We need a cross wall for the welded steel hull of a firefighting robot, 100 a year. It stands between the battery and the electrics and stiffens the deck under the water cannon. Measure from the hull's centre line and the floor's inner face: the side walls are at 234 mm left and right, the deck's underside at 225 mm. All four are steel plate. Just behind the wall, two bolts 125 mm either side of centre pull up on the deck with 6 kN each when the cannon fires ahead. The deck there is a strip of 10 mm plate, 209 mm wide, between two hatches. Cables up to 9 mm thick cross the wall 195 mm above the floor, from 125 mm left to 35 mm right of centre, and the fitter needs both arms through to lead them. The battery ends 35 mm in front.

The wall has to tie floor, sides and deck together and still let cables and arms through. I make it a flat S235 plate, 468 × 225 × 5 mm, laser-cut and welded in along all four edges; S235 welds to the hull without special care.

The window is 380 × 130 mm, from 81 to 211 mm above the floor, so the cables pass near its upper part. That leaves 44 mm of plate at each side and a 14 mm rib under the deck. The side posts cut the deck strip's free span from 468 to 380 mm. Taking the strip alone as simply supported, 6,000 N × 65 mm over a section modulus of 209 × 10² / 6 gives 112 MPa; without the wall it would be 188.

The window's corners have a 20 mm radius, which leaves 340 mm of straight edge above and below for rubber edge trim against chafing.

The arms set the window's height: a sleeved forearm wants about 120 mm, and 130 leaves about 126 inside the trim. A window 80 mm high, or about 76 inside the trim, would pass only a hand. The arms go through while the battery is out, as it stands only 35 mm off.

CAD program (FreeCAD, mm):

```python
"""Bulkhead. x = 0 is the hull's centre line; y is up, with the floor's inner face at y = 125."""

import FreeCAD as App
import Part
from FreeCAD import Vector

HULL_HALF, HULL_SIDE_T, HULL_T = 240, 6, 5
HULL_LOW = 120
HULL_TOP = 350
HULL_IN, HULL_FLOOR = HULL_HALF - HULL_SIDE_T, HULL_LOW + HULL_T
BULKHEAD_WINDOW = (380, 130, 271)  # width, height, middle; high enough for a sleeved forearm


def oblong(x0, x1, y0, y1, r=0):
    """A plate of the hull's thickness, with its corners rounded by r."""
    plate = Part.makeBox(x1 - x0, y1 - y0, HULL_T, Vector(x0, y0, 0))
    if r:
        corners = [e for e in plate.Edges if e.BoundBox.ZLength > HULL_T / 2]
        plate = plate.makeFillet(r, corners)
    return plate


width, height, z = BULKHEAD_WINDOW
bulkhead = oblong(-HULL_IN, HULL_IN, HULL_FLOOR, HULL_TOP)
window = oblong(-width / 2, width / 2, z - height / 2, z + height / 2, 20)

result = bulkhead.cut(window)
Part.show(result)
```
